Outer half of a toy cat's front right leg, which houses the wheel's gearbox. Millimetres from the body pivot's axis on the leg's joint: x forward, y up, z outward.

- Inner shell: joint at z 0. It has 2.35 mm holes at (11.8, -10.3) and (-6, -13.1), and a screw at (26.6, -60.4) meeting this part at z -4.3.
- Pivot: a 2.2 mm screw from the body side at (0, 2.1), meeting this part at z -4.
- Gearbox: wheel axis at (22, -51.8); roof at z 9.4; round nose 8 mm across, reaching z 13.7. Its motor end, 17.9 x 14.4 mm, centred at z 0.5, runs up the shin, 28 degrees back from upright.
- Wheel: 46 mm ball whose back turns at z 14.
- Load: 90 N outward at the wheel, arriving on the gearbox roof, 56 mm from the pivot.
- 100,000 a year.

Pulling the wheel puts 90 N × 56 mm = 5 N m on the pivot's screw, so the path from gearbox to screw shapes this shell. It is moulded in ABS with 1.8 mm walls.

A ring round the nose's hole ends 0.1 mm above the gearbox roof and catches the pull there. The wall carries it up to the thigh. Four gussets 1.1 mm thick spread it into the boss for the pivot's screw, which would otherwise tear at its root.

The hole for the nose is 8.25 mm. A 15 mm pad round it ends at z 13.7, which leaves the wheel 0.3 mm. A notched rib 25 mm up the shin cradles the motor end.

Two 2.2 mm pins, 2.5 mm long, line up the thigh halves, so that area needs no further screws. One more boss takes the screw at the paw.

The model, in build123d:

```python
"""Front right outer."""

import math
from bisect import bisect
from functools import cache
from itertools import accumulate
from build123d import *

SEAM_Z = 75  # the torso's level seam runs through all four leg pivots
PIVOT_X = {"front": 43, "rear": -38}
SEAT_Y = {"front": 30.5, "rear": 28.5}  # the torso's round seats for the thighs
LEG_Y = {"front": 42, "rear": 40}  # the seam between a leg's two shells
WHEEL_X = {"front": 65, "rear": -64}
WHEEL_OUT = 28.5  # from a leg's seam to the middle of its wheel
WHEEL_R = 23.2
FORWARD = {"front": 1, "rear": -1}  # the way that the paw lies from the pivot
THIGH_ANGLE = {"front": 9, "rear": 14}  # from upright
SHIN_ANGLE = {"front": 28, "rear": 35}
THIGH = {"front": [(-19.5, 1), (-10, -14.5, 16, 10.5, 10), (0, -16.5, 17, 11.2, 13), (12, -15, 17.5, 11.2, 13.2), (24, -9.5, 14.5, 9.5, 9), (35, 3)],
         "rear": [(-20.5, 0), (-10, -16, 16.5, 10.5, 8), (0, -17.5, 18.5, 11.2, 11), (12, -15, 18, 11.2, 12), (24, -9.5, 14, 10, 9), (35, 3)]}
THIGH_FULL = (3.2, 2.7)
SHIN = {"front": [(-45, 0), (-35, -13.5, 13.5, 9, 9.5), (-24, -16, 16, 11.3, 12), (-10, -17.5, 17.5, 11.8, 13.2), (0, -16.8, 16.8, 11.8, 13.2), (8, -12.8, 12.8, 10.5, 11.5), (15.5, 0)],
        "rear": [(-42, 0), (-33, -13.5, 13.5, 9, 9), (-24, -16.5, 16.5, 9.8, 11), (-11, -18, 18, 9.5, 12), (-1, -17.5, 17.5, 8, 12.8), (7, -13.5, 13.5, 6, 11.5), (14.5, 0)]}
SHIN_FULL = {"front": (2.7, 3.3), "rear": (2.7, 2.8)}
KNEE_BLEND = 2
DRAFT, RIB_DRAFT = 1, 0.7  # degrees
LEAN = math.tan(math.radians(DRAFT))


def stations(rows, wall, count=29):
    """Sections (place, middle, half width, below, above) at even turns from tip to tip, on smooth curves through the rows, less a wall."""
    centre, reach = (rows[0][0] + rows[-1][0]) / 2, (rows[-1][0] - rows[0][0]) / 2
    turns = [math.acos((centre - r[0]) / reach) for r in rows[1:-1]]
    keys = [((r[1] + r[2]) / 2, *(v / math.sin(t) for v in ((r[2] - r[1]) / 2, r[3], r[4]))) for r, t in zip(rows[1:-1], turns)]
    turns, keys = [0, *turns, math.pi], [(rows[0][1], *keys[0][1:]), *keys, (rows[-1][1], *keys[-1][1:])]
    steps = [b - a for a, b in zip(turns, turns[1:])]
    rates = [[(v - u) / h for u, v in zip(a, b)] for a, b, h in zip(keys, keys[1:], steps)]
    slopes = [[0] * 4, *([(p * k + q * h) / (h + k) for p, q in zip(a, b)] for a, b, h, k in zip(rates, rates[1:], steps, steps[1:])), [0] * 4]

    def at(turn):
        i = bisect(turns, turn) - 1
        t, h = (turn - turns[i]) / steps[i], steps[i]
        key = [(1 + 2 * t) * (1 - t) ** 2 * a + t * (1 - t) ** 2 * h * p + t * t * (3 - 2 * t) * b + t * t * (t - 1) * h * q for a, b, p, q in zip(keys[i], keys[i + 1], slopes[i], slopes[i + 1])]
        return centre - reach * math.cos(turn), key[0], *(v * math.sin(turn) for v in key[1:])

    found = []
    for k in range(count):
        turn = 0.05 + (math.pi - 0.1) * k / (count - 1)
        here, before, after = at(turn), at(turn - 0.01), at(turn + 0.01)
        rise = [math.atan2(b - a, after[0] - before[0]) for a, b in zip(before[2:], after[2:])]
        found.append((here[0] + wall * math.sin(rise[0]), here[1], *(v - wall * math.cos(r) for v, r in zip(here[2:], rise))))
    return found


def arch(x, middle, half, high, full):
    """Half a section, standing on the seam, with draft from the seam on."""
    lean = min(1.5 * LEAN * abs(high), 0.2 * half)
    fine = [Vector(x, middle + half, 0)]
    for k in range(1, 200):
        c, s = math.cos(k * math.pi / 200), math.sin(k * math.pi / 200)
        r = (abs(c) ** full + s ** full) ** (-1 / full)
        fine.append(Vector(x, middle + (half - lean * r * s) * r * c, high * r * s))
    fine.append(Vector(x, middle - half, 0))
    run = [0, *accumulate((b - a).length for a, b in zip(fine, fine[1:]))]
    spots = [(bisect(run, s := run[-1] * k / 14) - 1, s) for k in range(1, 14)]
    points = [fine[0], *(fine[i] + (fine[i + 1] - fine[i]) * ((s - run[i]) / (run[i + 1] - run[i])) for i, s in spots), fine[-1]]
    ways = [Vector(0, -lean, way * high).normalized() * (run[-1] / 14) for way in (1, -1)]
    return Wire([Edge.make_spline(points, ways, parameters=list(range(15)), scale=False), Edge.make_line(fine[-1], fine[0])])


def closed(arches):
    """Lofts arches that stand on z = 0, and closes the loft with a true plane there."""
    faces = sorted(Solid.make_loft(arches).faces(), key=lambda f: max(abs(e.position_at(0.5).Z) for e in f.edges()))
    return Solid(Shell([Face(faces[0].outer_wire()), *faces[1:]])).fix()


def form(rows, full, side, wall=0.0, count=29):
    """The half of a form that lies above (side 1) or below (-1) its seam, z = 0; with a wall."""
    return closed([arch(x, middle, half, above if side > 0 else -below, full[side > 0]) for x, middle, half, below, above in stations(rows, wall, count)])


def wheel_at(end):
    """Leg pieces are those of a right leg: x forward and y up from the pivot, z outward from the leg's seam."""
    return WHEEL_X[end] - PIVOT_X[end], WHEEL_R - SEAM_Z


def limb(rows, full, side, wall, at, angle, way):
    """A form that hangs from at, and leans by angle toward the paw."""
    rows = [(r[0], way * r[1]) if len(r) == 2 else (r[0], *sorted((way * r[1], way * r[2])), *r[3:]) for r in rows]
    return form(rows, full, side, wall, 21).rotate(Axis.Z, way * angle - 90).translate((*at, 0))


@cache
def leg_form(end, side, wall=0.0):
    with BuildPart() as leg:
        add(limb(THIGH[end], THIGH_FULL, side, wall, (0, 0), THIGH_ANGLE[end], FORWARD[end]))
        add(limb(SHIN[end], SHIN_FULL[end], side, wall, wheel_at(end), SHIN_ANGLE[end], FORWARD[end]))
        if not wall:
            fillet([crease for crease in leg.edges() if abs(crease.position_at(0.5).Z) > 3], KNEE_BLEND)
    return leg.part


LEG_WALL = 1.8
RIB = 1.3
PILOT = 1.85
BOSS = 4.6
PIVOT_KEY = 6
PIVOT_SCREW = 2.1
SHIN_SCREWS = {"front": [(-9.7, 0, -4.3)], "rear": [(-2.5, 10.5, 0), (29.5, -9.5, 0)]}  # up the shin, across it toward the paw's side, and z where post and boss meet
THIGH_PINS, PIN_D = [(12, 10), (12, -8)], 2.2
SOCKET_Z, SOCKET_FLOOR = SEAT_Y["front"] - LEG_Y["front"] + PIVOT_KEY, 1.5
GUSSET, GUSSET_Z = (1.1, 40), (0.5, 13)  # on the boss for the pivot's screw: thickness, span; from, to
ANKLE_D, ANKLE_Z = 15, 13.7  # the pad that the wheel bears on
STUB_D, STUB_STEP, STUB_TIP, STUB_END, STUB_WALL, STUB_FILLET = 11, 4.6, 4.4, 7.5, 2, 0.8  # step and end from the wheel's middle
HUB_END = -4
LEVELS = (-1.4, 1.4, 3.7, 7.6)  # the three planes of mesh lie between these
GEAR_FLOAT = 0.2
CASE_Z = 0.5
CASE_WALL = 1.1
NOSE_D = 8
CASE_ROOF = LEVELS[3] + GEAR_FLOAT
CRADLE_X = 25
MOTOR_D = 15.5
MOTOR_FLATS = 12


def peg(d, at, tip, root, draft=RIB_DRAFT):
    """A round boss or core pin along z that is d across at its tip and grows toward its root."""
    high = abs(root - tip)
    return Solid.make_cone(d / 2, d / 2 + high * math.tan(math.radians(draft)), high, Plane((*at, tip), x_dir=(1, 0, 0), z_dir=(0, 0, root - tip)))


def rod(d, at, z0, z1):
    return Solid.make_cylinder(d / 2, abs(z1 - z0), Plane((*at, min(z0, z1))))


def rib(size, at, tip, root, draft=RIB_DRAFT):
    """A rib or pocket along z that has this size at its tip and grows toward its root."""
    grow, way = abs(root - tip) * math.tan(math.radians(draft)), math.copysign(1, root - tip)
    corner = Plane((at[0] - size[0] / 2, at[1] + way * size[1] / 2, tip), x_dir=(1, 0, 0), z_dir=(0, -way, 0))
    return Solid.make_wedge(size[0], abs(root - tip), size[1], -grow, -grow, size[0] + grow, size[1] + grow, corner)


def block(x, y, z):
    return Solid.make_box(abs(x[1] - x[0]), abs(y[1] - y[0]), abs(z[1] - z[0]), Plane((min(x), min(y), min(z))))


def pilot(at, mouth, end, d=PILOT):
    """A cored hole that is d across at its mouth."""
    return peg(d, at, mouth, end, -RIB_DRAFT)


def boss(at, tip, root, d=BOSS):
    """A boss for a tapping screw, cored down to the wall that it stands on."""
    return peg(d, at, tip, root) - pilot(at, tip, root)


def cone(d0, d1, at, z0, z1):
    return Solid.make_cone(d0 / 2, d1 / 2, abs(z1 - z0), Plane((*at, z0), x_dir=(1, 0, 0), z_dir=(0, 0, z1 - z0)))


def beyond(side):
    """All that lies past the seam, for the shell on that side."""
    return block((-300, 300), (-300, 300), (0, -300 * side))


def shin_place(end):
    """x up the shin from the wheel's axis."""
    return Location((*wheel_at(end), 0), (0, 0, 90 + FORWARD[end] * SHIN_ANGLE[end]))


def shin_screws(end):
    return [(tuple((shin_place(end) * Pos(up, -FORWARD[end] * across)).position)[:2], z) for up, across, z in SHIN_SCREWS[end]]


def thigh_pins(end):
    return [tuple(Vector(FORWARD[end] * across, -down).rotate(Axis.Z, FORWARD[end] * THIGH_ANGLE[end]))[:2] for down, across in THIGH_PINS]


def cradle(half):
    """A rib across the front shin, notched for the gear case."""
    notch = Pos(0, 0, CASE_Z) * can(MOTOR_D + 2 * CASE_WALL + 0.4, MOTOR_FLATS + 2 * CASE_WALL + 0.4, CRADLE_X - 3, CRADLE_X + 3)
    return shin_place("front") * (rib((RIB, 44), (CRADLE_X, 0), 0, 20 * half) - notch)


def stub(wall=0.0):
    """The stub that a rear wheel turns on, from the shin's pad to its step; with a wall, its bore."""
    at, land = wheel_at("rear"), WHEEL_OUT + HUB_END
    tip = (STUB_TIP + 2.8, WHEEL_OUT + STUB_STEP) if not wall else (STUB_TIP + 2.8 - wall, WHEEL_OUT - 1.5)
    return [peg(STUB_D - 0.2 - 2 * wall, at, land, 0 if wall else ANKLE_Z), cone(STUB_D - 0.2 - 2 * wall, tip[0], at, land, tip[1])]


def pivot_gussets():
    """They spread a pull on the wheel from the boss for the pivot's screw into the thigh."""
    at = (0, PIVOT_SCREW)
    slope = cone(BOSS - 0.4, GUSSET[1], at, *GUSSET_Z) - rod(BOSS - 1, at, 0, 20)
    return [rib(size, at, *GUSSET_Z) & slope for size in (GUSSET, GUSSET[::-1])]


@cache
def outer_leg(end):
    at, bosses = wheel_at(end), [boss(at, z, 20) for at, z in [*shin_screws(end), ((0, PIVOT_SCREW), SOCKET_Z + SOCKET_FLOOR)]]
    with BuildPart() as room:
        add(leg_form(end, 1, LEG_WALL))
        add(bosses + [peg(PIN_D + 0.8, pin, 0, 20) for pin in thigh_pins(end)], mode=Mode.SUBTRACT)
        add(pivot_gussets(), mode=Mode.SUBTRACT)
        if end == "front":
            add([cradle(1), peg(NOSE_D + 2.6, at, CASE_Z + CASE_ROOF + CASE_WALL + 0.1, 20)], mode=Mode.SUBTRACT)
        else:  # the stub goes on inside, and a cross of ribs spreads its moment into the shin
            add([peg(STUB_D - 0.2, at, 3, 20), *(shin_place(end) * Rot(0, 0, turn) * rib((40, RIB), (0, 0), 4, 20) for turn in (45, -45))], mode=Mode.SUBTRACT)
    with BuildPart() as shell:
        add([leg_form(end, 1), peg(ANKLE_D, at, ANKLE_Z, 8, DRAFT)])
        add(room.part, mode=Mode.SUBTRACT)
        add([b & beyond(1) for b in bosses if b.bounding_box().min.Z < -1] + [rod(PIN_D, pin, -2.5, 0) for pin in thigh_pins(end)])
        if end == "front":  # the gear case's nose passes here
            add(peg(NOSE_D + 0.25, at, ANKLE_Z, 5), mode=Mode.SUBTRACT)
        else:
            add([*stub(), rod(STUB_TIP, at, WHEEL_OUT + STUB_STEP, WHEEL_OUT + STUB_END)])
            fillet(shell.edges().filter_by(GeomType.CIRCLE).filter_by_position(Axis.Z, ANKLE_Z - 0.01, ANKLE_Z + 0.01).sort_by(SortBy.RADIUS)[0], STUB_FILLET)
            add([*stub(STUB_WALL), pilot(at, WHEEL_OUT + STUB_END, WHEEL_OUT, 1.7)], mode=Mode.SUBTRACT)
    return shell.part


def can(d, flats, x0, x1):
    """The motor's section along x."""
    return Solid.make_cylinder(d / 2, x1 - x0, Plane.YZ.offset(x0)) & block((x0, x1), (-d, d), (-flats / 2, flats / 2))


result = outer_leg('front')
```
